- Upper rail of a crib's fold-down gate, with a latch on each end.
- Datum: the middle of the rail, gate shut.
- The latches need the space beyond 574 mm to each side. Each has a socket 20.6 wide x 36.6 mm high, with 3.3 mm corners, that goes 18 mm over the rail's end.
- A 3 x 16 mm wood screw holds each latch at mid-height, 11 mm in from the rail's end: from outside on the left, from inside on the right.
- Each latch has a 6 mm guide pin, 8 mm below the axis. It reaches 31.5 mm into the rail and slides 8 mm further. A spring, 5.5 mm across and 26 mm long at rest, pushes on its tail.
- Eleven bars, 20 x 10 mm with 3.5 mm corners, at 100 mm pitch from the middle, end 2 mm below the axis.
- A child leans 250 N outward on the middle. 6,000 a year.

The latch sockets ask for a 36 x 20 mm section with 3 mm edges, and the space for the latches gives a length of 1148 mm. I check that section against the child's push: 250 N over about 1190 mm is 74 N·m, and at the middle mortise that gives some 34 MPa. Cherry bears about 85 MPa.

The rail also serves as the latches' guide. A 6.8 mm bore in each end, 57.5 mm deep, takes pin and spring, and its floor is the spring's seat. It stops 6.4 mm short of the outermost bar's mortise and has 6.6 mm of wood on both sides.

Bars 20 mm wide from end to end stand too far apart: they leave gaps of 80 mm, and 90 mm beside the posts, which stand 600 mm from the middle. A cot may have 65 mm at most (EN 716), as a child's body can slip through and the head be caught. So I ask the bars' designer to make them 40 mm wide between the rails, and the outermost 60 mm, from 480 to 540 mm from the middle, which leaves 60 mm everywhere. Their ends stay 20 x 10 mm, and the rail's mortises take these; a further mortise near each end would cut into the bore. Until the bars are that wide, the gaps stay at 80 and 90 mm, and the rail mustn't go into a crib.

The 2.1 mm latch-screw pilots come from opposite faces, so the rail is the same after half a turn and can't be fitted the wrong way round.

It is sawn, mortised on the router, drilled in a jig, stained and lacquered.

CAD program (CadQuery, mm):

```python
"""Gate top rail, drawn upside down about its middle: in the shut gate, +Z looks down and +Y outward."""

import cadquery as cq

THICK, EDGE_R = 20, 3
RAIL_H = 36
SLAT_W, SLAT_T, SLAT_R = 20, 10, 3.5    # a bar's ends; between the rails it must become 40 wide, the outermost 60
FIT = 0.1                       # glue line, a side
SLAT_IN = 16
MORTISE_R = SLAT_R + FIT
LENGTH = 1200                   # between the posts, for a standard cot mattress, 1200 x 600
PITCH = 100
SIDE_SLATS = 11
SCREW_L = 16
SCREW_PILOT = 2.1
WALL = 3
CHAMBER_L = 21
LATCH_GAP, LATCH_SCREW_X = 2, -11   # gate to post; the screw in the socket
SLIDER_X = 13.5
SLIDER_T = 2.5
HUB_IN = 7.5
PIN_L = 50
PIN_Z = -8
PIN_BORE = 6.8
SPRING_FITTED = 26
GATE_L = LENGTH - 2 * LATCH_GAP
LATCH_RAIL_L = GATE_L - 2 * (CHAMBER_L + WALL)
HUB_X = SLIDER_X - SLIDER_T
PIN_TAIL = HUB_X + HUB_IN - PIN_L
SPRING_SEAT = PIN_TAIL - SPRING_FITTED
SIDE_XS = [PITCH * (i - (SIDE_SLATS - 1) / 2) for i in range(SIDE_SLATS)]


def drill(at, along, d, depth):
    """What the drill takes out."""
    return cq.Workplane(cq.Plane(origin=at, normal=along)).circle(d / 2).extrude(depth)


def mortises(z, xs, width, thick, depth):
    """A row of round-cornered mortises, sunk into a face."""
    return (
        cq.Workplane("XY", origin=(0, 0, z))
        .pushPoints([(x, 0) for x in xs])
        .rect(width + 2 * FIT, thick + 2 * FIT)
        .extrude(-depth)
        .edges("|Z")
        .fillet(MORTISE_R)
    )


rail = (
    cq.Workplane("YZ")
    .rect(THICK, RAIL_H)
    .extrude(LATCH_RAIL_L / 2, both=True)
    .edges("|X")
    .fillet(EDGE_R)
    .cut(mortises(RAIL_H / 2, SIDE_XS, SLAT_W, SLAT_T, SLAT_IN))
)

for s in (-1, 1):
    rail = rail.cut(drill((s * LATCH_RAIL_L / 2, 0, -PIN_Z), (-s, 0, 0), PIN_BORE, -SPRING_SEAT))
    rail = rail.cut(
        drill((s * (LATCH_RAIL_L / 2 + LATCH_SCREW_X), -s * THICK / 2, 0), (0, s, 0), SCREW_PILOT, SCREW_L - 1)
    )

result = rail
```
